- Seals the joint between a motor's flat, bare aluminium housing and the metal base of its power connector, against splashed coolant and oil (IP65).
- Datum: the base's centre.
- Base: foot 42.8 mm square with 4 mm corners. Its hollow is 37 mm square, less a rounded pad of 5 mm radius round each screw.
- Four metal posts, 6.6 mm across, on a 30 mm square, pass through the seal and bear on the housing. They hold the joint open by exactly 1.2 mm.
- Leads, a bushing and an earth screw lie within the hollow and must stay free.
- The housing may reach 110 °C.
- One a motor, 6,000 a year.

With a gap set by metal posts, the squeeze depends only on the sheet's thickness. I take 1.5 mm: in a 1.2 mm gap it is pressed by 20%, however hard the screws are tightened. Ordinary sheet can be 0.3 mm thinner, which would leave no squeeze at all, so the order must hold it to 1.5 ± 0.15 mm: that gives 11 to 27%.

The material is NBR, which stands oil and coolant. The housing's 110 °C is near its limit, so it may harden with the years. A flat shape needs no mould; a steel-rule die cuts it from sheet.

The outline is 42.6 mm square, 0.1 mm inside the foot on each side. Rubber keeps its volume, so the pressed rim widens by about 0.35 mm a side and shows as a thin line, some 0.25 mm proud of the foot; the seal is none the worse for it. The opening follows the base's hollow and leaves a rim 2.8 mm wide.

The holes for the posts are 7 mm, 0.4 mm over the posts, so that no rubber is caught under their bare ends, where it would spoil the metal contact. That leaves 1.5 mm between a hole and the opening, the narrowest strip that the die has to cut.

CAD program (FreeCAD, mm):

```python
"""Base gasket."""

import FreeCAD as App
import Part
from FreeCAD import Vector

BASE = 42
BASE_WALL = 3
POST_D = 10
LAND_D = 6.6
GASKET_T = 1.5
GASKET_HOLE = LAND_D + 0.4
RECEPTACLE_PITCH = 30
RECEPTACLE_SCREWS = [(a * RECEPTACLE_PITCH / 2, b * RECEPTACLE_PITCH / 2) for a in (-1, 1) for b in (-1, 1)]


def upright_edges(shape):
    return [e for e in shape.Edges if e.BoundBox.ZLength > GASKET_T / 2]


def span(u0, u1, v0, v1, radius=0):
    """A plate between two pairs of sizes, as thick as the gasket."""
    plate = Part.makeBox(abs(u1 - u0), abs(v1 - v0), GASKET_T, Vector(min(u0, u1), min(v0, v1), 0))
    if radius:
        plate = plate.makeFillet(radius, upright_edges(plate))
    return plate


def base_room():
    """The hollow for the leads, between the four screw posts."""
    half = (BASE - 2 * BASE_WALL + 1) / 2
    inner = (RECEPTACLE_PITCH - POST_D) / 2
    room = span(-half, half, -half, half)
    for a in (-1, 1):
        for b in (-1, 1):
            room = room.cut(span(a * inner, a * BASE, b * inner, b * BASE, POST_D / 2))
    corners = [
        e for e in upright_edges(room)
        if max(abs(e.CenterOfMass.x), abs(e.CenterOfMass.y)) > BASE / 2 - BASE_WALL
    ]
    return room.makeFillet(1.8, corners)


half = (BASE + 0.6) / 2
gasket = span(-half, half, -half, half, 4).cut(base_room())
for x, y in RECEPTACLE_SCREWS:
    gasket = gasket.cut(Part.makeCylinder(GASKET_HOLE / 2, GASKET_T, Vector(x, y, 0)))

result = gasket
Part.show(result)
```
